A small brushed motor in a toy gives 0.7 N mm at 4,400 rpm, and 4 N mm when stalled, on a plain 2 mm shaft that ends 9 mm from the can; the can's boss takes up the first 1.6 mm. Its pinion must turn a 30-tooth crown wheel, module 0.5 with 20° pressure angle, at 3.33 to 1: the crown's axis is square to the shaft, 13.2 mm from the can, its teeth lie from 4.7 to 5.9 mm from the can, and the face they stand on is 3.1 mm from the shaft's axis. It runs greased, close to a child's ear, and 200,000 are needed a year.

The ratio asks for 9 teeth. So few would be badly undercut, so I shift them outward by 0.3 of the module. The tips are then 5.8 mm across and clear the crown's face by 0.2 mm, and 0.75 mm of wall is left between tooth root and bore.

The tooth load is small: 4 N mm at 2.25 mm radius is 1.8 N with the motor stalled. Acetal carries that easily and runs more quietly than brass on a moulded crown.

The grip on the plain shaft needs more care than the teeth. The bore is 1.95 mm, a light press, and the pinion is 5.4 mm long, though the crown uses only 1.2 mm of it. The length gives the press its hold, and the pinion needs no exact height on the shaft. Both ends of the bore have a lead-in. It is injection moulded, with a pin gate on one end, clear of the teeth's flanks.

The part in CadQuery (millimetres):

```python
"""Motor pinion. z = 0 is its end toward the can, 2.8 mm from it; z points away from the can."""

import math
import cadquery as cq

MODULE, SHIFT, BACKLASH = 0.5, 0.3, 0.1
MOTOR_TEETH = 9
PRESS_BORE = 1.95


def polar(radius, angle):
    return radius * math.cos(math.radians(angle)), radius * math.sin(math.radians(angle))


def stepped(*steps):
    """A body turned about z from (z, diameter) pairs."""
    points = [(0, steps[0][0]), *((d / 2, z) for z, d in steps), (0, steps[-1][0])]
    return cq.Workplane("XZ").polyline(points).close().revolve(360, (0, 0), (0, 1))


PRESSURE = math.radians(20)


def tip_radius(teeth, shift=SHIFT):
    return MODULE * (teeth / 2 + shift + (1 if shift > 0 else 0.9))


def half_tooth(teeth, shift, r):
    """Half the angle that an involute tooth takes up at radius r, in radians."""
    slope = math.acos(min(MODULE * teeth / 2 * math.cos(PRESSURE) / r, 1))
    return (math.pi / 2 + 2 * shift * math.tan(PRESSURE)) / teeth + math.tan(PRESSURE) - PRESSURE - math.tan(slope) + slope


def spur(teeth, z0, z1):
    """Involute teeth, the first along +x. Pinions are shifted out; wheels are shifted in and give the backlash."""
    shift, thin = (SHIFT, 0) if teeth < 17 else (-SHIFT, BACKLASH / (MODULE * teeth))
    root, tip = MODULE * (teeth / 2 + shift - 1.35), tip_radius(teeth, shift)
    start = max(root, MODULE * teeth / 2 * math.cos(PRESSURE))
    flank = [(r, math.degrees(half_tooth(teeth, shift, r) - thin)) for r in (start, (start + tip) / 2, tip)]
    pitch = 360 / teeth
    outline = cq.Workplane("XY", origin=(0, 0, z0)).moveTo(*polar(start, -flank[0][1]))
    for k in range(teeth):
        up, down, after = (
            [polar(r, (k + step) * pitch + way * angle) for r, angle in flank]
            for step, way in ((0, -1), (0, 1), (1, -1))
        )
        floor = [polar(root, (k + part) * pitch) for part in (1 / 3, 2 / 3)]
        outline = (
            outline.threePointArc(up[1], up[2])
            .lineTo(*down[2])
            .threePointArc(down[1], down[0])
            .lineTo(*floor[0])
            .lineTo(*floor[1])
        )
        if k < teeth - 1:
            outline = outline.lineTo(*after[0])
    return outline.close().extrude(z1 - z0)


def bore(d, z0, z1):
    """A through hole with a lead-in at each end."""
    return stepped((z0 - 0.05, d + 0.4), (z0 + 0.2, d), (z1 - 0.2, d), (z1 + 0.05, d + 0.4))


PINION_L = 5.4

result = spur(MOTOR_TEETH, 0, PINION_L).cut(bore(PRESS_BORE, 0, PINION_L))
```
